- A wrap-round front band for a mobile robot's base. It holds the obstacle sensors and ties the covers below it together.
- Datum: floor under the base's middle; front is −y.
- The covers follow |x/a|^4.3 + |y/b|^4.3 = 1, with half sizes of 189 × 289.5 at z = 130 and 191 × 291 at z = 200. The band should look set back from them.
- Room on the outside: up to z = 200; down to 158 at the sides and to 133 between x = ±70, with a straight slope from there up to x = ±89 at z = 158; rearward to y = −185. Behind the lower covers' bosses there is room down to z = 95.
- Depth camera: 90 × 25 × 25 mm with rounded ends, looking forward at x = 0, z = 151, lens face at y = −289.5. Two M3 threads in its back, 45 mm apart.
- Three ultrasonic pairs at z = 181: one ahead, two at the corners. Each has two 16 mm heads 26 mm apart, on a board 12 mm behind their faces. The board has one 2.4 mm screw hole, midway between the heads.
- Lower covers: screw bosses end at y = −277, at x = ±52 and ±74, z = 108, and x = ±82, z = 140.
- Yearly need: 100.

Sensors looking in three directions need mounts square to a curved wall. Sintered PA12 forms wall and mounts together, so their angles do not depend on assembly. Black paint hides the sensor openings.

The wall is 3 mm thick and set back 1.5 mm from the covers. Its lower edge keeps a gap of 0.6 mm and dips in the middle to make room for the camera.

A bridge behind the window holds the camera by its two rear threads. The window is 90.8 × 25.6 mm, so the camera slides in from the front and shows an even gap.

Each ultrasonic pair looks through two 16.6 mm holes. One boss between them holds the board with a single screw, and the holes stop it from turning.

Two straps, 3 mm thick, hang behind the lower covers, with three screws each. They join the middle panel and both corners to the band, so the whole front comes off as one unit. The screws go in from behind and cannot be seen.

The part in build123d (millimetres):

```python
"""Sensor band."""

import functools
import math
from collections import namedtuple
from build123d import *

COVER_WALL = 3
SEAM = 0.6
SKIRT_LOW = 58
BAND_LOW = 158
SKIRT_TOP = 200
SKIRT_ROWS = [(SKIRT_LOW, 183, -284, 284, 4.3), (61, 185.5, -286, 286, 4.3), (70, 187, -287.5, 287.5, 4.3), (130, 189, -289.5, 289.5, 4.3), (SKIRT_TOP, 191, -291, 291, 4.3)]
FASCIA_Y, PANEL_X, BAND_SUNK = -185, 60, 1.5  # the front pieces end here; the middle panel's half width
DIP_X = 89
DIP_LOW_X = 70
DIP_LOW = 133
SONAR_Z, SONAR_PITCH, SONAR_D, SONAR_CORNER = 181, 26, 16, 47.5  # corner pairs: angle round the outline
CAMERA, BASE_CAMERA_Z = (90, 25, 25), 151
CUT, KEEP = Mode.SUBTRACT, Mode.INTERSECT
STANDING = (Align.CENTER, Align.CENTER, Align.MIN)
UP = (0, 0, 1)
DOWN = (0, 0, -1)
RIGHT = (1, 0, 0)
FRONT = (0, -1, 0)
SIDES = (1, -1)
CLEAR = {2.5: 2.9, 3: 3.4, 4: 4.5, 5: 5.5, 6: 6.6, 8: 9}
Holes = namedtuple("Holes", "kind d depth along spots blind sink seat pitch", defaults=(False, 0, None, 0))


def clear(m, depth, along, spots, sunk=False, seat=None):
    """Clearance holes for a metric screw, countersunk for ISO 10642 or counterbored to seat = (diameter, depth)."""
    return Holes("plain", CLEAR[m], depth, along, spots, False, round(2.24 * m, 2) if sunk else 0, seat)


def plain(d, depth, along, spots, seat=None):
    return Holes("plain", d, depth, along, spots, False, 0, seat)


def polar(r, angle):
    return r * math.cos(math.radians(angle)), r * math.sin(math.radians(angle))


def frame(at, z=UP, x=None):
    return Location(Plane(at, x_dir=x, z_dir=z))


def tap_drill(holes):
    """Diameter and full depth of the hole that is drilled for a thread."""
    return round(holes.d - holes.pitch, 2), holes.depth + 3 * holes.pitch * holes.blind


def drill(*groups):
    for holes in groups:
        with Locations(*[frame(spot, holes.along) for spot in holes.spots]):
            Cylinder(holes.d / 2, holes.depth, align=STANDING, mode=CUT)
            if holes.sink:
                Cone(holes.sink / 2, holes.d / 2, (holes.sink - holes.d) / 2, align=STANDING, mode=CUT)
            if holes.seat:
                Cylinder(holes.seat[0] / 2, holes.seat[1], align=STANDING, mode=CUT)
            if holes.blind:
                d, depth = tap_drill(holes) if holes.kind == "tap" else (holes.d, holes.depth)
                if holes.kind == "tap":
                    Cylinder(d / 2, depth, align=STANDING, mode=CUT)
                with Locations((0, 0, depth)):
                    Cone(d / 2, 0, 0.3 * d, align=STANDING, mode=CUT)


def block(xs, ys, zs, mode=Mode.ADD, r=0):
    """A box between two values on each axis, its upright edges rounded to r."""
    (x0, x1), (y0, y1), (z0, z1) = sorted(xs), sorted(ys), sorted(zs)
    with BuildSketch(Plane.XY.offset(z0)) as plan:
        with Locations(((x0 + x1) / 2, (y0 + y1) / 2)):
            RectangleRounded(x1 - x0, y1 - y0, r) if r else Rectangle(x1 - x0, y1 - y0)
    extrude(plan.sketch, amount=z1 - z0, mode=mode)


def both(half, middle=0):
    return middle - half, middle + half


def rod(d, length, spots, along=UP, mode=Mode.ADD):
    with Locations(*[frame(spot, along) for spot in spots]):
        Cylinder(d / 2, length, align=STANDING, mode=mode)


def prism(corners, plane, ends, mode=Mode.ADD, r=0):
    """A polygon in a plane, drawn out between two distances from it."""
    with BuildSketch(plane.offset(min(ends))) as outline:
        Polygon(*corners, align=None)
        if r:
            fillet(outline.vertices(), r)
    extrude(outline.sketch, amount=abs(ends[1] - ends[0]), dir=plane.z_dir, mode=mode)


def mirrored(half):
    """A polygon that is symmetric about x = 0, from its corners at +x."""
    return [*half, *[(-x, y) for x, y in half[::-1]]]


def on_row(row, angle):
    """The point of a row's rounded oblong at an angle; fullness 2 is an ellipse, 6 nearly square."""
    z, half, y0, y1, n = row
    c, s = polar(1, angle)
    r = (abs(c) ** n + abs(s) ** n) ** (-1 / n)
    return Vector(half * r * c, (y0 + y1) / 2 + (y1 - y0) / 2 * r * s, z)


def loop(points):
    return Wire([Edge.make_spline(points, periodic=True, parameters=list(range(len(points) + 1)))])


def even(rows, count=14):
    """Rows at even steps, on curves that pass through the given ones and never overshoot them."""
    steps = [math.hypot(b[0] - a[0], b[1] - a[1]) for a, b in zip(rows, rows[1:])]
    rates = [[(v - u) / h for u, v in zip(a, b)] for a, b, h in zip(rows, rows[1:], steps)]
    slopes = [rates[0], *([2 * p * q / (p + q) if p * q > 0 else 0 for p, q in zip(a, b)] for a, b in zip(rates, rates[1:])), rates[-1]]
    out = []
    for i in range(count):
        s, k = i * sum(steps) / (count - 1), 0
        while k < len(steps) - 1 and s > steps[k]:
            s, k = s - steps[k], k + 1
        t, h = s / steps[k], steps[k]
        out.append([(1 + 2 * t) * (1 - t) ** 2 * a + t * (1 - t) ** 2 * h * p + t * t * (3 - 2 * t) * b + t * t * (t - 1) * h * q for a, b, p, q in zip(rows[k], rows[k + 1], slopes[k], slopes[k + 1])])
    return out


@functools.cache
def lofted(rows, wall, rim, past):
    rings = [[on_row(row, angle) for angle in range(0, 360, 9)] for row in even(rows)]
    last, moved = len(rings) - 1, []
    for k, ring in enumerate(rings):
        moved.append([])
        for i, point in enumerate(ring):
            rise = rings[min(k + 1, last)][i] - rings[max(k - 1, 0)][i]
            out = (ring[(i + 1) % len(ring)] - ring[i - 1]).cross(rise).normalized()
            point = point - out * wall
            if k in (0, last):  # the ends stay flat: the rim runs on, the closed end sinks by the wall
                inward = 1 if k == 0 else -1
                level = ring[i].Z + inward * (-past if (k == 0) == (rim == "first") else wall)
                point += rise * ((level - point.Z) / rise.Z)
            moved[-1].append(point)
    closed = last if rim == "first" else 0
    return Solid.make_loft([loop(ring) for k, ring in enumerate(moved) if k in (0, last) or all((moved[closed][0].Z - p.Z) * (1 if closed else -1) > 0.2 for p in ring)])


def hull(rows, wall=0, rim="first", past=0):
    """A smooth cup along z through rows, or the room inside its wall, which runs past the open rim."""
    return lofted(tuple(rows), wall, rim, past)


def cup(rows, wall, rim="first", sunk=0):
    add(hull(rows, sunk, rim))
    add(hull(rows, sunk + wall, rim, 1), mode=CUT)


STRAP_Y, STRAP_SCREWS = -277, [(PANEL_X - 8, 108), (PANEL_X + 14, 108), (PANEL_X + 22, 140)]  # two straps of the band tie panel and corners to it


def sonar_place(angle, sunk):
    """On the wall at the sonars' height, z pointing out and x level."""
    row = (SONAR_Z, 190.5 - sunk, -290.5 + sunk, 290.5 - sunk, 4.3)
    level = (on_row(row, angle + 1) - on_row(row, angle - 1)).normalized()
    return frame(on_row(row, angle), level.cross(Vector(UP)), level)


SONARS = [sonar_place(angle, BAND_SUNK) for angle in (-90, -SONAR_CORNER, SONAR_CORNER - 180)]
STRAP_HOLES = plain(4, COVER_WALL, FRONT, [(x, STRAP_Y + COVER_WALL, z) for x, z in mirrored(STRAP_SCREWS)])
SONAR_DEEP = 12
BASE_CAMERA = frame((0, -289.5, BASE_CAMERA_Z), FRONT, RIGHT)
CAMERA_SCREWS = clear(3, 3, UP, [(x, 0, -CAMERA[2] - 3) for x in both(22.5)])  # two M3, 45 apart, as on a RealSense D435


def camera_bridge(gap):
    """Carries a depth camera by its back; z points out of the lens, and the bridge's legs end gap behind it."""
    with BuildPart() as bridge:
        block(both(28), both(CAMERA[1] / 2 + 3), (-CAMERA[2] - 3, -gap))
        block(both(29), both(CAMERA[1] / 2 + 0.4), (-CAMERA[2], 5), CUT)
        drill(CAMERA_SCREWS)
    return bridge.part


def oblong_window(place, size, depth):
    with BuildSketch(Plane(place)) as window:
        SlotOverall(*size)
    extrude(window.sketch, amount=depth, both=True, mode=CUT)


edge = mirrored([(DIP_LOW_X - SEAM, DIP_LOW + SEAM), (DIP_X - SEAM, BAND_LOW + SEAM), (200, BAND_LOW + SEAM), (200, SKIRT_TOP + 1)])
with BuildPart() as band:
    cup(SKIRT_ROWS, COVER_WALL, "last", BAND_SUNK)
    prism(edge, Plane.XZ, (-FASCIA_Y + SEAM / 2, 300), KEEP)
    add(BASE_CAMERA * camera_bridge(2.5))
    for side in SIDES:
        xs = (side * (PANEL_X - 13), side * (PANEL_X + 28))
        block(xs, (STRAP_Y, STRAP_Y + COVER_WALL), (STRAP_SCREWS[0][1] - 6, BAND_LOW + 10))
        block(xs, (-285.8, STRAP_Y), (BAND_LOW + 6, BAND_LOW + 10))
    drill(STRAP_HOLES)
    oblong_window(BASE_CAMERA, (CAMERA[0] + 0.8, CAMERA[1] + 0.6), 7)
    for place in SONARS:
        with Locations(place):
            rod(7, SONAR_DEEP - 1.5, [(0, 0, -SONAR_DEEP)])
            drill(plain(1.7, 9, UP, [(0, 0, -SONAR_DEEP)]), plain(SONAR_D + 0.6, 14, DOWN, [(x, 0, 2) for x in both(SONAR_PITCH / 2)]))

result = band.part
```
